Each slot in our motor's stator needs insulation between the copper and the steel core. The core is 80 mm long with 36 slots, so we need 1,080,000 pieces a year.

Measured from the motor's axis, a slot begins at a radius of 38.8 and ends in a round bottom of R 2.7 centred at 49.3. Its flanks open outward by 5 degrees each. A flat wedge 0.5 mm thick closes the inner end once the coil is in, from 38.8 to 39.3.

The coil is 85 wires of 0.66 mm over the enamel. Our winding machine can fill 75% of the room at most, counted as wires times diameter squared. The coils run straight for 4 mm past each end of the core before they bend.

The windings run on 380 V mains and reach about 120 °C.

Room in the slot sets the thickness. The wires take 85 × 0.66² = 37 mm². A wall of 0.25 mm leaves 49.9 mm² under the wedge, so the fill is 74%. With 0.3 mm it would be 76%, over the machine's limit.

The material is polyester film (PET), which is tough when thin and good for about 130 °C. That leaves only some 10 °C in hand, so a hotter winding would need another film.

The liner is a U that follows the flanks and the round bottom. It stops at a radius of 39.3, where the wedge begins. It is 86 mm long, so 3 mm stands out at each end. This keeps the wires off the core's sharp edges and still ends before the coil bends.

Blanks are cut on a steel-rule die and folded hot over a form, which is cheap at a million a year.

CAD program (CadQuery, mm):

```python
"""Slot liner."""

from math import cos, radians, sin, tan
import cadquery as cq

CORE_L = 80
SLOTS = 36
SLOT_IN = 38.8
SLOT_CENTRE = 49.3
SLOT_R = 2.7
LINER_T = 0.25
LINER_OUT = 3
WEDGE_T = 0.5
SLOT_FLARE, LINER_L, COIL_IN = 180 / SLOTS, CORE_L + 2 * LINER_OUT, SLOT_IN + WEDGE_T


def slope(angle):
    return tan(radians(angle))


def polar(r, angle):
    return r * cos(radians(angle)), r * sin(radians(angle))


def slot_half(x, inset=0):
    """Half the width of a stator slot at the radius x; the teeth between the slots have parallel flanks."""
    return (SLOT_R - inset) / cos(radians(SLOT_FLARE)) - (SLOT_CENTRE - x) * slope(SLOT_FLARE)


def slot(start, inset=0):
    """A slot along +x, from the radius start to its round bottom."""
    near, (back, half) = slot_half(start, inset), polar(SLOT_R - inset, 90 + SLOT_FLARE)
    return (
        cq.Workplane("XY")
        .moveTo(SLOT_CENTRE + back, half)
        .lineTo(start, near)
        .lineTo(start, -near)
        .lineTo(SLOT_CENTRE + back, -half)
        .threePointArc((SLOT_CENTRE + SLOT_R - inset, 0), (SLOT_CENTRE + back, half))
        .close()
    )


liner = slot(COIL_IN).extrude(LINER_L).cut(slot(SLOT_IN, LINER_T).extrude(LINER_L))

result = liner
```
